- One of two posts that carry the front ends of four trays, and the head, of a serving robot.
- Datum: the line of the inner-face screws, at deck level; z up, x outward; mm.
- Foot bracket: M5 screws enter the inner face at z 22 and 88, and the outer side, 10 from the datum line, at z 36 and 74.
- Tray brackets: M5 screws enter the inner face at z 166, 362, 551 and 695.
- Head support: rests on the opposite face, 20 from the inner one. Its M5 screws pass right through from the inner side at z 719.5 and 743.5.
- Leads between the two posts leave each one 33 inward of the datum line.
- Load: half of a 150 N push toward or away from the trays, 847 above the deck.
- 4,000 a year; left and right should be the same piece.

Screws arrive from two sides at ten heights, and a thin tube would need an insert at each thread. An extrusion can have the metal where the threads are. At about 3 km a year, a die for 6063-T6 is worth having.

The section is a 40 × 20 box with 1.8 mm walls and a solid land 14.5 mm wide along its outer side. M5 threads run 20 mm through the land from the inner face, and 14.5 mm into it from the side. The two top holes are plain, 5.5 mm, for the head's screws.

The bending is worst at the hole at z 88: 75 N × 759 mm / 1,462 mm³ = 39 MPa, well under the alloy's yield.

Bars are sawn to 757.5 mm, then drilled and tapped in a jig. The cross holes go right through, so the piece turned half round serves the other side.

CAD program (CadQuery, mm):

```python
"""Column upright."""

import cadquery as cq

CLEAR = {2.5: 2.9, 3: 3.4, 4: 4.5, 5: 5.5, 6: 6.6}  # ISO 273 medium
TRAY_ZS = (474, 670, 859, 1003)
BRACKET_HOLE_Z = 10.5
CASTOR_H = 83
PLATE_T = 4.76
DECK_T = 4.76
POST_LEN = 226
UPRIGHT = (40, 20)
UPRIGHT_WALL = 1.8
UPRIGHT_LAND = 14.5
COLUMN_UPRIGHT_TOP = 1076
FOOT_BACK_ZS = (22, 88)
FOOT_CHEEK_ZS = (36, 74)
HEAD_CARRIER_ZS = (1038, 1062)
PLATE_TOP = CASTOR_H + PLATE_T
DECK_Z = PLATE_TOP + POST_LEN
DECK_TOP = DECK_Z + DECK_T


def upright(length):
    """An extruded box with a solid land along one narrow side for the threads; the origin is the middle of the holes across it."""
    width, depth = UPRIGHT
    outer = (
        cq.Workplane("XY")
        .center((depth - width) / 2, 0)
        .rect(width, depth)
        .extrude(length)
        .edges("|Z")
        .fillet(1)
    )
    inner = (
        cq.Workplane("XY")
        .center(depth / 2 - (UPRIGHT_LAND + width - UPRIGHT_WALL) / 2, 0)
        .rect(width - UPRIGHT_LAND - UPRIGHT_WALL, depth - 2 * UPRIGHT_WALL)
        .extrude(length)
        .edges("|Z")
        .fillet(1)
    )
    return outer.cut(inner)


INNER_FACE_ZS = [*FOOT_BACK_ZS, *(z + BRACKET_HOLE_Z - DECK_TOP for z in TRAY_ZS)]
top = COLUMN_UPRIGHT_TOP
across = INNER_FACE_ZS
along = FOOT_CHEEK_ZS
plain = [z - DECK_TOP for z in HEAD_CARRIER_ZS]

half = UPRIGHT[1] / 2
front = cq.Workplane("XZ", origin=(0, -half, 0))
side = cq.Workplane("YZ", origin=(half, 0, 0))

result = (
    upright(top - DECK_TOP)
    .copyWorkplane(front)
    .pushPoints([(0, z) for z in across])
    .hole(5, 2 * half)
    .copyWorkplane(front)
    .pushPoints([(0, z) for z in plain])
    .hole(CLEAR[5], 2 * half)
    .copyWorkplane(side)
    .pushPoints([(0, z) for z in along])
    .hole(5, UPRIGHT_LAND)
)
```
